The fixed iron core of a two-pole, three-phase motor whose rotor turns outside it. One for each of 20,000 fans a year.

- Bearing tube through its middle: aluminium, seat 32.05 mm (js6), 15 mm long, ending at a shoulder 35 mm across. The core is pushed against this shoulder and held by its fit.
- Rotor round it: bore 67.6 mm, 25 mm long. The air gap is to be 0.3 mm.
- Winding: six coils, so twelve coil sides, each of 380 enamelled wires with 0.265 mm copper. Films of 0.25 mm line and close each slot.
- The wires enter from the outside.
- Torque 0.4 N m; 200 to 220 V, 50 or 60 Hz; winding up to 120 °C.

The field alternates at 50 or 60 Hz, so the core is a stack of 0.5 mm sheets of M400-50A, stamped and interlocked. It is 67 mm across and 25 mm long, with one slot for each coil side.

The teeth are 5 mm wide with parallel sides, so the flux is equally dense along them. Six teeth feed a pole, and half that flux returns each way round: 6 × 5 × (2/π) / 2 = 9.5 mm of yoke. The slot floor at 25.5 mm radius leaves exactly that over the bore. Each slot has 56 mm² for 21 mm² of copper, and its round floor suits a folded film. The 2.2 mm mouth lets the wires in.

The bore is 32 mm to H6, so it sits 0.026 to 0.058 mm tight on the tube. Aluminium grows more than steel, so warmth tightens the fit. Bore and outside are ground to keep the air gap even.

The model, in build123d:

```python
"""Stator core. Heights count from the underside of the fan's wheel; the core's upper end, at 66, meets the tube's shoulder."""

from math import cos, radians, sin, tan
from build123d import *

STATOR_D = 67
STATOR_BORE = 32
STACK_Z, STACK_H = 41, 25  # 1.4 T in the teeth and both yokes at 200 V, 50 Hz
SLOTS, TOOTH_W, SLOT_FLOOR, SLOT_ROOF, SLOT_MOUTH = 12, 5, 25.5, 31.7, 2.2
SLOT_FLARE = radians(180 / SLOTS)
SLOT_R = (SLOT_FLOOR * sin(SLOT_FLARE) - TOOTH_W / 2) / (1 - sin(SLOT_FLARE))


def slot_section(inset=0, roof=SLOT_ROOF, corner=0):
    """A stator slot between parallel-sided teeth, less a lining."""
    top = roof * tan(SLOT_FLARE) - (TOOTH_W / 2 + inset) / cos(SLOT_FLARE)
    x, y = SLOT_FLOOR + SLOT_R - (SLOT_R - inset) * sin(SLOT_FLARE), (SLOT_R - inset) * cos(SLOT_FLARE)
    with BuildSketch() as slot:
        with BuildLine():
            Polyline((x, -y), (roof, -top), (roof, top), (x, y))
            ThreePointArc((x, y), (SLOT_FLOOR + inset, 0), (x, -y))
        make_face()
        if corner:
            fillet(slot.vertices().group_by(Axis.X)[-1], corner)
    return slot.sketch


stock = 0

slot = slot_section()
with BuildPart() as core:
    with BuildSketch(Plane.XY.offset(STACK_Z)):
        Circle(STATOR_D / 2 + stock)
        Circle(STATOR_BORE / 2 - stock, mode=Mode.SUBTRACT)
        with PolarLocations(0, SLOTS):
            add(slot, mode=Mode.SUBTRACT)
        with PolarLocations(SLOT_ROOF, SLOTS):
            Rectangle(SLOT_ROOF - SLOT_FLOOR, SLOT_MOUTH, mode=Mode.SUBTRACT)
    extrude(amount=STACK_H)

result = core.part
```
